Eight of these hold the four arms of a small quadcopter, so 800 are needed a year. Each presses a carbon tube, 12 mm outside and plugged against crushing, down into a matching saddle. Measured from the underside of the frame plate above it, the tube's axis lies 9.5 mm down; two M2.5 studs pass 8.2 mm either side of that axis and are tightened from above the plate. A hard landing drives the tube up against the piece with 405 N. In half of the places it must also hold a 2.5 x 5 mm dowel, flush with the plate and centred on the tube, which enters a 2.55 mm hole in the tube and fixes its length and angle.

The tube must be squeezed and not merely enclosed. I therefore make the block 9.3 mm high where the axis lies at 9.5, so that two facing halves stay 0.4 mm apart and the studs' pull goes into the tube.

The block is 5 mm along the tube and 21.4 across. At 405 N the groove sees 405 / (5 x 12) = 7 MPa, and 3.5 mm of metal lies between groove and plate. The stud holes are 2.7 mm, which leaves 0.85 mm to the groove and 1.15 to the outside.

All eight get the dowel's hole, so there is one piece to make and stock. It is 2.48 mm for a press fit, and 1.5 mm of the dowel stands out into the tube. Since the dowel sets the arm's angle, its hole is milled in the same set-up as split face, groove and stud holes. The block is then turned over and faced to height. 6061-T6 cuts cleanly, but isn't strong enough once the nuts are tight. A landing bends the block between its studs, 16.4 mm apart, and the dowel's hole leaves 2.52 x 3.5 mm of metal at the crown. With the 405 N spread over the groove's 12 mm, that is 405 x (16.4 / 4 - 12 / 8) = 1053 N mm on 2.52 x 3.5² / 6 = 5.14 mm³, or 205 MPa against a yield of 276. The studs' own pull bends the block the same way, and at worst comes wholly on top. The 71 MPa left allow 140 N for the two studs together, or 0.035 N m on each nut, which is too little to set reliably. The block must therefore be made of 7075-T6, which cuts as cleanly and yields at about 500 MPa. The nuts are tightened to 0.1 N m, well short of an M2.5's usual torque. That gives about 200 N a stud and adds 202 MPa, which makes 407 in all.

The part in build123d (millimetres):

```python
"""Clamp half, drawn upside down: z = 0 is the face under the frame plate, and z runs down to the tube. In half of the places it carries the arm's dowel."""

import functools
from build123d import *

UP = (Align.CENTER, Align.CENTER, Align.MIN)
CUT = Mode.SUBTRACT
ALONG = Rot(0, 90, 0)
TUBE_D = 12
KEY_SEAT = 2.48
CLAMP_GAP, CLAMP_AXIS = 0.4, 9.5  # the halves stop short of each other, so that the screws squeeze the tube
CLAMP_HEIGHT = CLAMP_AXIS - CLAMP_GAP / 2
CLAMP_SIZE = (5, 21.4)
CLAMP_BOLTS = [(0, 8.2), (0, -8.2)]
CLAMP_CORNER = 2.4
CLAMP_HOLE = 2.7


def pillars(spots, d, z0, z1, mode=Mode.ADD):
    """Round bosses or holes along z, in the piece that is being built."""
    with Locations(*[(x, y, z0) for x, y in spots]):
        Cylinder(d / 2, z1 - z0, align=UP, mode=mode)


def rod(place, d, z0, z1, mode=Mode.ADD):
    """A round boss or hole along the z of a place."""
    with Locations(place * Pos(0, 0, z0)):
        Cylinder(d / 2, z1 - z0, align=UP, mode=mode)


@functools.cache
def rounded(width, height, radius, x=0, y=0):
    with BuildSketch() as sketch:
        with Locations((x, y)):
            RectangleRounded(width, height, radius) if radius else Rectangle(width, height)
    return sketch.sketch


def tube_groove(height):
    rod(Pos(0, 0, height) * ALONG, TUBE_D, -40, 40, CUT)


with BuildPart() as half:
    extrude(rounded(*CLAMP_SIZE, CLAMP_CORNER), CLAMP_HEIGHT)
    tube_groove(CLAMP_AXIS)
    pillars(CLAMP_BOLTS, CLAMP_HOLE, 0, CLAMP_HEIGHT, CUT)
    pillars([(0, 0)], KEY_SEAT, 0, CLAMP_HEIGHT, CUT)

result = half.part
```
